At the tail of a quadcopter, the video antenna must point back and up at about 40° and bend away in a crash. The mount for it shares its place with the battery plug.

Datum: floor of the tail, midway between two posts; x across, y to the rear, mm.

- Posts: round, 4.5 diameter, 18 tall, at x ±10.25. The mount must hold on these alone, with no screws, and goes on from above before the plug.
- Plug: its ears rest on the posts' tops. Its body, 15.6 × 8.2, hangs between the posts down to z 15. Two solder cups of 3.5 diameter at x ±3.6 reach down to z 10.4.
- Antenna: 10 g, stem 3.5 diameter. Its connector is too big to thread through a hole. Acceleration is up to 90 m/s².
- Behind the posts there is free space.
- 1,500 a year.

The antenna's pull is small, 0.01 kg × 90 m/s² = 0.9 N, so friction on the posts can hold the mount. TPU grips them and lets the antenna fold in a crash. It is injection moulded.

Two hexagonal columns, 8.2 mm across flats, slip over the posts. Each bore is 4.6 mm at the bottom, with a lead-in, and narrows to 4.3 mm at the top. It starts easily and then grips the 4.5 mm post; the same taper frees the mould's core pins.

Above z 14 the inner half of each column is cut away for the plug's body. Lower down, the space between the columns stays open for the solder cups.

Two cheeks, 3 mm thick with outer faces bevelled down to 2.2 mm at the edges, run back to a slanted wall. On it stands a socket 7.5 mm long, tilted up by 41°. The connector cannot be threaded through, so the 3.5 mm bore is slit along its top. The stem snaps in through a throat of about 2.8 mm, between two flared lips.

CAD program (build123d, mm):

```python
"""Antenna mount. z = 0 is the floor of the tail; the brief's datum, midway between the posts, lies at y = 75."""

import math
from build123d import *

STANDOFF_L = 22  # a stock length
DRAFT = 1
TAIL_PITCH, TAIL_Y = 20.5, 75  # XT60E-M screws and tail standoffs
TAIL_X = TAIL_PITCH / 2
TAIL_D = 4.5
XT60_H = 9.5
XT60_EAR_T = 4
TAIL_STANDOFF_L = STANDOFF_L - XT60_EAR_T
COLUMN_AF, COLUMN_STEP = 8.2, 14
COLUMN_MOUTH, LEAD_IN = TAIL_D + 0.1, 0.4  # a column's bore narrows upward, and grips
CHEEK = [(76.5, 0), (84, 0), (91, 6.5), (84, 14.5), (76.5, 14.5)]  # (y, z), z above the floor of the tail
CHEEK_X, CHEEK_T, CHEEK_BEVEL = 11.8, 2.2, 0.8
SOCKET_AT, SOCKET_TILT, SOCKET_D, SOCKET_L, SOCKET_BORE, SOCKET_WALL = (87.3, 10), 41, 7, 7.5, 3.5, 2.5
SOCKET_GAP, SOCKET_FLARE, SOCKET_LIP_T = 2.6, 0.8, 1.5  # the socket is open above, and the antenna's stem snaps in between two flared lips
SOCKET_LIP = [(0, 1.5), (0, 3.5), (SOCKET_L, 4.6), (SOCKET_L, 1.5)]  # along the socket and across it
ACROSS = (1, 0, 0)
ON_BASE = (Align.CENTER, Align.CENTER, Align.MIN)
HANGING = (Align.CENTER, Align.CENTER, Align.MAX)


def rounded_corner(before, corner, after):
    """Where a corner's arc begins, its middle and where it ends; a sharp corner is one point."""
    at, radius = Vector(*corner[:2]), sum(corner[2:])
    if not radius:
        return [at]
    back, on = [(Vector(*p[:2]) - at).normalized() for p in (before, after)]
    half = math.radians(back.get_angle(on)) / 2
    reach = radius / math.tan(half)
    return [at + back * reach, at + (back + on).normalized() * (radius / math.sin(half) - radius), at + on * reach]


def outline(corners, plane=Plane.XY):
    """A closed outline through corners (x, y) or (x, y, radius)."""
    if sum(a[0] * b[1] - b[0] * a[1] for a, b in zip(corners, corners[1:] + corners[:1])) < 0:
        corners = corners[::-1]
    bends = [rounded_corner(corners[k - 2], corners[k - 1], corners[k]) for k in range(len(corners))]
    edges = []
    for bend, following in zip(bends, bends[1:] + bends[:1]):
        if len(bend) > 1:
            edges.append(Edge.make_three_point_arc(*bend))
        edges.append(Edge.make_line(bend[-1], following[0]))
    with BuildSketch(plane) as shape:
        add(Face(Wire(edges)))
    return shape.sketch


def flip_x(corners):
    return [(-x, *rest) for x, *rest in reversed(corners)]


def both_halves(right):
    return right + flip_x(right)


def pair(x, y):
    return [(x, y), (-x, y)]


def level(z):
    return Plane.XY.offset(z)


def upright(x):
    return Plane.YZ.offset(x)


def hexagon(across_flats, at, z, rotation=0):
    with BuildSketch(level(z)) as shape:
        with Locations(*at):
            RegularPolygon(across_flats / 2, 6, major_radius=False, rotation=rotation)
    return shape.sketch


TAIL_POSTS = pair(TAIL_X, TAIL_Y)


def socket_plane():
    """On the antenna mount's back wall; z is the video antenna's axis."""
    return Plane((0, *SOCKET_AT), x_dir=ACROSS, z_dir=Vector(0, 1, 0).rotate(Axis.X, SOCKET_TILT))


def socket_channel():
    """The bore for the antenna's stem, with the slit above it."""
    with BuildPart() as channel:
        with BuildSketch(socket_plane().offset(-SOCKET_WALL)):
            Circle(SOCKET_BORE / 2)
            Polygon(*both_halves([(SOCKET_GAP / 2 + SOCKET_FLARE, -SOCKET_D), (SOCKET_GAP / 2, 0)]), align=None)
        extrude(amount=SOCKET_WALL + SOCKET_L)
    return channel.part


def post_bore(mouth, length):
    """A round bore for a standoff, from z = 0 upward, with a lead-in and draft."""
    narrow = mouth / 2 - length * math.tan(math.radians(DRAFT / 2))
    with BuildPart() as bore:
        with BuildSketch(Plane.XZ):
            Polygon((0, 0), (mouth / 2 + LEAD_IN, 0), (mouth / 2, LEAD_IN), (narrow, length), (0, length), align=None)
        revolve(axis=Axis.Z)
    return bore.part


bore, channel = post_bore(COLUMN_MOUTH, TAIL_STANDOFF_L), socket_channel()
lip_plane = Plane((SOCKET_GAP / 2, *SOCKET_AT), x_dir=socket_plane().z_dir, z_dir=ACROSS)
with BuildPart() as mount:
    extrude(hexagon(COLUMN_AF, TAIL_POSTS[:1], 0, 30), TAIL_STANDOFF_L, taper=DRAFT / 2)
    extrude(outline(CHEEK, upright(CHEEK_X)), CHEEK_T)
    extrude(outline(CHEEK, upright(CHEEK_X + CHEEK_T)), CHEEK_BEVEL, taper=45)
    extrude(outline(SOCKET_LIP, lip_plane), SOCKET_LIP_T)
    mirror(about=Plane.YZ)
    with Locations(socket_plane()):
        Box(2 * CHEEK_X, SOCKET_D, SOCKET_WALL, align=HANGING)
    with BuildSketch(socket_plane()):
        Circle(SOCKET_D / 2)
        Rectangle(SOCKET_D, SOCKET_D / 2, align=(Align.CENTER, Align.MIN))
    extrude(amount=SOCKET_L)
    add(channel, mode=Mode.SUBTRACT)
    with Locations(*TAIL_POSTS):
        add(bore, mode=Mode.SUBTRACT)
    with Locations((0, TAIL_Y, COLUMN_STEP)):  # room for the XT60's body
        Box(TAIL_PITCH, COLUMN_AF + 2, XT60_H, align=ON_BASE, mode=Mode.SUBTRACT)

result = mount.part
```
